Two keys on the nose of a BT40 milling spindle turn the toolholder by the slots in its flange. At 600 spindles a year, 1,200 keys are needed.

- Spindle nose: 75 mm across, with a taper mouth of 44.45 mm. A slot 15.92 mm wide and 6 mm deep runs straight across its face. One key sits in it on each side of the taper, over an M5 thread 11 mm deep in the slot's floor, 30 mm from the spindle's axis.
- Holder: made for keys 15.9 mm wide that stand 8 mm out of the nose face. Its flange is 63 mm across.
- The key must not reach into the taper mouth.
- Torque is 70 N m. Play may leave it all on one key, about 27 mm from the axis: 2.6 kN.
- The holder slides over the keys at each of 500,000 tool changes.
- Flood coolant and chips; 6,000 rpm.
- A worn key must be replaceable on the machine.

500,000 holders sliding past make wear the main concern, so the key is milled from 42CrMo4, hardened to 50 HRC and ground on its flanks. Blackening gives some protection from coolant.

It is 15.9 mm wide, with 0.02 mm of play in the spindle's slot. Of its 14 mm height, 6 mm sits in the slot, whose flanks take the torque, and 8 mm stands out for the holder. Chamfers of 1.2 mm along the two outer edges lead the holder on. The key is 13.5 mm long and begins 1 mm outside the taper mouth.

One M5 cap screw holds it, so a worn key is quickly changed. The head lies 1 mm below the surface, in a counterbore 9.5 mm wide and 6 mm deep. That leaves 144 mm² of steel, so 2.6 kN makes 18 MPa of shear. The counterbore's bottom corner has a 0.5 mm radius, since a sharp one could crack in quenching.

The part in build123d (millimetres):

```python
"""Drive key.

It stands on the slot's floor at z = 0, so the nose face is at z = 6. X runs along the slot; the spindle's axis is 30 mm from the screw's.
"""

from build123d import *

QUENCH_R = 0.5  # inside corners of hardened pieces
SCREW_HOLE = 5.5
COUNTERBORE_D = 9.5
COUNTERBORE_H = 6
DRIVE_KEY_W, DRIVE_KEY_OUT = 15.9, 8
DRIVE_SLOT_H = 6
DRIVE_KEY_L = 13.5
DRIVE_KEY_EDGE = 1.2


def counterbored(places, length):
    with Locations(*places):
        Hole(SCREW_HOLE / 2, length)
        Hole(COUNTERBORE_D / 2, COUNTERBORE_H)


DRIVE_KEY_H = DRIVE_SLOT_H + DRIVE_KEY_OUT

with BuildPart() as key:
    Box(DRIVE_KEY_L, DRIVE_KEY_W, DRIVE_KEY_H, align=(Align.CENTER, Align.CENTER, Align.MIN))
    chamfer(key.edges().filter_by(Axis.X).group_by(Axis.Z)[-1], DRIVE_KEY_EDGE)
    counterbored([Pos(0, 0, DRIVE_KEY_H)], DRIVE_KEY_H)
    fillet(key.edges().filter_by(GeomType.CIRCLE).group_by(Axis.Z)[1].sort_by(SortBy.RADIUS)[-1], QUENCH_R)

result = key.part
```
